- Body for two hand-operated ball valves side by side, each joining a hose port to a pipe. 2,000 a year.
- Datum: front face, which lies against a panel; knob axes at y ±32, height 0.
- Each valve has a 10 mm ball, 16.5 mm behind the face, between two 10.9 mm seats whose backs are 6.5 mm above and below its centre. An 8 x 1.5 O-ring goes under the lower seat.
- From above, a retainer, M12x1, reaches 8.5 mm below its head to the upper seat. From the front, a gland, M12x1, 7 mm long. Both seal with 10 x 1.5 O-rings under the head.
- The spindle has a 10 mm collar to 9.6 mm deep and a 6 mm tang to 13.6.
- Pipe union: M12x1.5 taper, from behind, on the knob axis.
- Hose port: M10x1, pointing down and 35 degrees forward from a point 16.5 behind the face and 8 below the axis; seat 17 mm out.
- A pressure sensor, M10x1, reads each hose port from the side.
- Refrigerant at 42 bar.

Ten threaded holes meet in one body, and only the hose ports are at an angle. I give the block a constant section, 31.5 mm deep and 41.5 high, with the slanted port face in the profile. It can then be sawn 100 mm long from an extruded bar of 6061-T6, and every hole is drilled square to a face.

The ball drops in from above, into an 11 mm bore with its floor 7.7 mm below centre. That leaves 1.2 mm for the 1.5 mm O-ring. A 4 mm passage goes on down to the hose port. The pipe's hole breaks straight into the ball's room.

Gland and retainer get 12.7 mm seal bores, 2.2 deep, with lead-ins so the O-rings aren't cut. At 42 bar each thread holds 4.2 x 127 = 530 N.

The sensors come in from the ends and reach the passage by 2.5 mm taps, which carry no flow. The wall between sensor hole and ball bore is 2.3 mm: 4.2 x 5.5 / 2.3 = 10 MPa.

The model, in FreeCAD:

```python
"""Hand valve block."""

import FreeCAD as App
import Part
from FreeCAD import Vector
from math import cos, radians, sin, tan

DOWN = Vector(0, 0, -1)
FORE = Vector(-1, 0, 0)
AFT = Vector(1, 0, 0)

KNOB_Y = 32
VALVE_L = 31.5
VALVE_Y = 50
VALVE_TOP = 15
GALLERY, PORT_ANGLE, PORT_OUT = Vector(16.5, 0, -8), 35, 17
PORT_WAY = Vector(-sin(radians(PORT_ANGLE)), 0, -cos(radians(PORT_ANGLE)))
PORT_FACE = GALLERY + PORT_WAY * PORT_OUT
PASSAGE_D = 4
SEAT_BORE = 11
SEAT_BACK = 6.5
SEAT_FLOOR = 7.7
COLLAR_Z = -9.6
TANG_D = 6
GLAND_L = 7
NECK_L = 2.2
NECK_BORE = 12.7
LEAD_IN = 0.6


def bore(at, way, d, depth, pitch=0, thread=0, point=140):
    """A drilled or tapped hole, to be cut; a tapped hole's d is its thread's, and a hole without depth is a countersink."""
    r = (d - pitch) / 2
    outline = [(0, 0)]
    if pitch:
        outline += [(d / 2, 0), (d / 2, thread), (r, thread)]
    elif depth:
        outline += [(r, 0)]
    outline += [(r, depth)]
    if point < 180:
        outline += [(0.01, depth + r / tan(radians(point / 2)))]
    outline += [(0, outline[-1][1]), outline[0]]
    profile = Part.Face(Part.makePolygon([Vector(x, 0, z) for x, z in outline]))
    hole = profile.revolve(Vector(0, 0, 0), Vector(0, 0, 1), 360)
    hole.Placement = App.Placement(at, App.Rotation(Vector(0, 0, 1), way))
    return hole


def seal_seat(at, way, d, depth=NECK_L):
    """A bore for an O-ring, with a lead-in."""
    return [bore(at, way, d, depth, point=180), bore(at, way, d + LEAD_IN, 0, point=60)]


VALVE_HOLES = [hole for side in (-1, 1) for hole in (
    *seal_seat(Vector(0, side * KNOB_Y, 0), AFT, NECK_BORE),  # gland
    bore(Vector(0, side * KNOB_Y, 0), AFT, 12, 0.2 - COLLAR_Z, 1, GLAND_L + 1.2, 180),
    bore(Vector(0, side * KNOB_Y, 0), AFT, TANG_D + 0.5, GALLERY.x - 3),
    *seal_seat(Vector(GALLERY.x, side * KNOB_Y, VALVE_TOP), DOWN, NECK_BORE),  # retainer, ball and seats
    bore(Vector(GALLERY.x, side * KNOB_Y, VALVE_TOP), DOWN, SEAT_BORE + 1, VALVE_TOP + SEAT_FLOOR, 1, VALVE_TOP - SEAT_BACK - 0.2, 180),
    bore(Vector(GALLERY.x, side * KNOB_Y, -SEAT_FLOOR), DOWN, PASSAGE_D, 7.5),
    bore(Vector(VALVE_L, side * KNOB_Y, 0), FORE, 12, 11, 1.5, 8.6, 180),  # pipe
    bore(Vector(GALLERY.x, side * VALVE_Y, GALLERY.z), Vector(0, -side, 0), 10, 10.2, 1, 8.5, 180),  # sensor
    bore(Vector(GALLERY.x, side * (VALVE_Y - 10.2), GALLERY.z - 3), Vector(0, -side, 0), 2.5, VALVE_Y - KNOB_Y - 10),
    bore(Vector(PORT_FACE.x, side * KNOB_Y, PORT_FACE.z), PORT_WAY * -1, 10, 12, 1, 9.2),  # hose port
)]


def valve_section():
    along = Vector(-PORT_WAY.z, 0, PORT_WAY.x)
    front, heel = PORT_FACE - along * (PORT_FACE.x / along.x), PORT_FACE + along * 8
    return [(0, VALVE_TOP), (0, front.z), (heel.x, heel.z), (VALVE_L, heel.z), (VALVE_L, VALVE_TOP), (0, VALVE_TOP)]


section = Part.makePolygon([Vector(x, -VALVE_Y, z) for x, z in valve_section()])
block = Part.Face(section).extrude(Vector(0, 2 * VALVE_Y, 0))
for hole in VALVE_HOLES:
    block = block.cut(hole)

result = block.removeSplitter()
Part.show(result)
```
